- Carries the five powered digits of a partial-hand prosthesis inside a printed palm shell.
- Datum: wrist centre; X to the fingertips, Y to the thumb side, Z out of the back.
- Four finger bases, 6.8 mm wide, with back faces and axes at (68.5, 23, 6), (72, 6, 8), (70, −11, 6.5) and (68, −28, 3). Each takes M2 × 8 screws from behind, 1.9 above and 2.5 below its axis, 3.5 mm deep.
- Thumb bracket: a post 9 mm wide, leaning 6°, front face at X 63.5, M2.5 threads at (Y 15, Z −0.1) and (15.5, 4.5).
- Shell: bulkhead at X 62.5 with M2.5 inserts at (−19.5, 10.5) and (14.5, 10.5); floor at Z −2.5 with M3 screws at X 65, Y −19.5 and −2.5; pockets 4.8 mm wide and 3.5 mm deep behind the base screws of index and little finger.
- Circuit board, 1 mm thick, on top at Z 14, M2 × 4 screws at X 65, Y −11 and 10.5.
- Load: 50 N down on the fingertips, 82 mm ahead of the bulkhead; 50 N on the open thumb's tip, which pull the bracket's lower screw with 520 N.

Printed plastic would creep under ten small screws, so one metal plate takes all the digits and passes their load to the shell at a few wide-set points. I mill it from 7075, 5 mm thick, 59 mm wide and 16.5 mm high.

The fingers start at different lengths. Four pads, 0.5 to 4.5 mm high, bring each base to its place, all milled from one zero. Behind them 4 mm counterbores leave 4.5 mm under each screw head, so the same M2 × 8 screw fits everywhere. The heads are 2 mm high: at the index and the little finger they stand 0.5 and 1 mm out of the back, in the shell's pockets.

The thumb pushes sideways. Its post lies in a channel 1 mm deep and 9.03 mm wide, whose walls take that load instead of the screws. The screws hold the post against being pulled off backward: 520 N on the lower one, a third of the 1,500 N that an M2.5 in stainless of class 70 bears before it yields.

50 N on the fingertips tips the frame forward about its lower edge. The two upper screws sit 13 mm above it and carry 50 × 82 / 13 / 2 = 158 N each. The lower edge has M3 threads 7.5 mm deep, the top edge M2 threads for the board. The one at Y −11 opens into the ring finger's upper counterbore, where a screw head reaches up to Z 10.3. The M2 × 4 board screw ends at Z 11; a longer one would strike that head.

The part in CadQuery (millimetres):

```python
"""Digit frame."""

import math
import cadquery as cq

DIGIT_KNUCKLES = {"index": (80, 23, 6), "middle": (83.5, 6, 8), "ring": (81.5, -11, 6.5), "little": (79.5, -28, 3)}
THUMB_KNUCKLE = (59.5, 12.5, -24)
THUMB_ROLL = 174
BASE_BACK = -11.5
BASE_SCREWS = (1.9, -2.5)
FRAME_BACK, FRAME_FRONT, FRAME_FLOOR, FRAME_TOP, FRAME_SCREWS = 62.5, 67.5, -2.5, 14, (-19.5, -2.5)
STAY_SCREWS = [(-19.5, 10.5), (14.5, 10.5)]
BRACKET_W = 9
BRACKET_LET = 1
BRACKET_FIT = 0.015
BRACKET_SCREWS = (24, 28.7)
BRACKET_TOP = -31
DIGIT_BOARD_SCREWS = [(65, -11), (65, 10.5)]

BRACKET_FACE = FRAME_BACK + BRACKET_LET - THUMB_KNUCKLE[0]
BRACKET_HOLES = [
    (
        THUMB_KNUCKLE[1] + drop * math.sin(math.radians(THUMB_ROLL)),
        THUMB_KNUCKLE[2] - drop * math.cos(math.radians(THUMB_ROLL)),
    )
    for drop in BRACKET_SCREWS
]
FRAME_EDGE = [(-32, FRAME_FLOOR, 1), (21, FRAME_FLOOR, 3), (27, 1, 1), (27, FRAME_TOP, 3), (-24, FRAME_TOP, 3), (-32, 8, 2)]
BASE_GRIP = 4.5
FRAME_MIDDLE = (FRAME_BACK + FRAME_FRONT) / 2


def bracket_channel():
    half, corner = BRACKET_W / 2 + BRACKET_FIT, 1.6
    bottom, top = BRACKET_TOP - corner, -18
    return (
        cq.Workplane("YZ")
        .center(0, (bottom + top) / 2)
        .rect(2 * half, top - bottom)
        .extrude(BRACKET_FACE)
        .edges("|X")
        .fillet(corner)
        .rotate((0, 0, 0), (1, 0, 0), THUMB_ROLL)
        .translate(THUMB_KNUCKLE)
    )


frame = (
    cq.Workplane("YZ", origin=(FRAME_BACK, 0, 0))
    .polyline([(y, z) for y, z, _ in FRAME_EDGE])
    .close()
    .extrude(FRAME_FRONT - FRAME_BACK)
)
for y, z, radius in FRAME_EDGE:
    frame = frame.edges(cq.selectors.NearestToPointSelector((FRAME_MIDDLE, y, z))).fillet(radius)

for x, y, z in DIGIT_KNUCKLES.values():
    base = (
        cq.Workplane("YZ", origin=(FRAME_FRONT, y, z))
        .center(0, (4 - 4.7) / 2)
        .rect(7, 4 + 4.7)
        .extrude(x + BASE_BACK - FRAME_FRONT)
        .edges("|X")
        .fillet(1)
    )
    screws = cq.Workplane("YZ", origin=(FRAME_BACK, y, z)).pushPoints([(0, dz) for dz in BASE_SCREWS])
    frame = (
        frame.union(base)
        .cut(screws.circle(2.2 / 2).extrude(x - FRAME_BACK, combine=False))
        .cut(screws.circle(4 / 2).extrude(x + BASE_BACK - BASE_GRIP - FRAME_BACK, combine=False))
    )

frame = frame.cut(bracket_channel())
frame = frame.cut(
    cq.Workplane("YZ", origin=(FRAME_BACK, 0, 0))
    .pushPoints(BRACKET_HOLES + STAY_SCREWS)
    .circle(2.7 / 2)
    .extrude(FRAME_FRONT - FRAME_BACK)
)
frame = frame.cut(
    cq.Workplane("XY", origin=(0, 0, FRAME_TOP - 5))
    .pushPoints(DIGIT_BOARD_SCREWS)
    .circle(2 / 2)
    .extrude(5)
)
frame = frame.cut(
    cq.Workplane("XY", origin=(0, 0, FRAME_FLOOR))
    .pushPoints([(FRAME_MIDDLE, y) for y in FRAME_SCREWS])
    .circle(3 / 2)
    .extrude(7.5)
)

result = frame
```
